Design the seal inside the large screw cap of a sprayer tank. All diameters share the neck's axis. The neck's mouth is a flat ring, 92 mm inside and 102 mm outside. Above it, the cap has a flat roof with a bore of 103 mm round it. When the cap is screwed home by hand, the roof stands 2 mm above the mouth.

The seal must stay in the cap when the cap comes off, and the operator must be able to close it with the fingers of a gloved hand. There is no pressure in the tank, since the cap has a vent, but the liquid sloshes against it in flight. It is pesticide or liquid fertiliser. We fit 3,000 a year.

The seal line is over 300 mm long, so solid rubber would take more torque than fingers like to give. With only sloshing to hold back, soft closed-cell foam is enough.

It is 3 mm thick and closes to 2 mm, a squeeze of one third, which also covers a mouth that isn't quite flat.

The outside diameter is 103.8 mm, 0.8 mm more than the cap's bore, so the ring holds itself in place without glue and can be changed by hand. It is 5 mm wide. That covers the mouth from 93.8 mm out to its edge, a contact 4 mm wide all round.

A plain flat ring can be die-cut from sheet, which needs only a cheap cutter.

The model, in build123d:

```python
"""Filler seal."""

import math
from build123d import *

Z = Vector(0, 0, 1)
LEAD_IN = 0.5
FILLER_D = 102
SEAL_W = 5
SEAL_PRESS = 0.8
FILLER_SEAL_T = 3
CAP_PLAY = 1


def peg(point, way, d, length, draft=0, mode=Mode.ADD):
    """A cylinder from a point, which narrows by its draft."""
    plane, far = Plane(Vector(point), z_dir=Vector(way)), d / 2 - length * math.tan(math.radians(draft))
    return add(Solid.make_cone(d / 2, far, length, plane) if draft else Solid.make_cylinder(d / 2, length, plane), mode=mode)


def bore(point, way, d, length, draft=0):
    peg(point, way, d, length, draft, Mode.SUBTRACT)


def drilled(holes):
    for h in holes:
        bore(h["at"], h["along"], h.get("tap") or h.get("ream") or h["d"], h["depth"])
        if "countersink" in h:
            bore(h["at"], h["along"], h["countersink"], 2 * LEAD_IN, 45)


def tube(d, wall, start, end, way, holes=()):
    with BuildPart() as length:
        peg(way * start, way, d, end - start)
        bore(way * start, way, d - 2 * wall, end - start)
        drilled(holes)
    return length.part


d = FILLER_D
thickness = FILLER_SEAL_T

result = tube(d + CAP_PLAY + SEAL_PRESS, SEAL_W, -thickness, 0, Z)
```
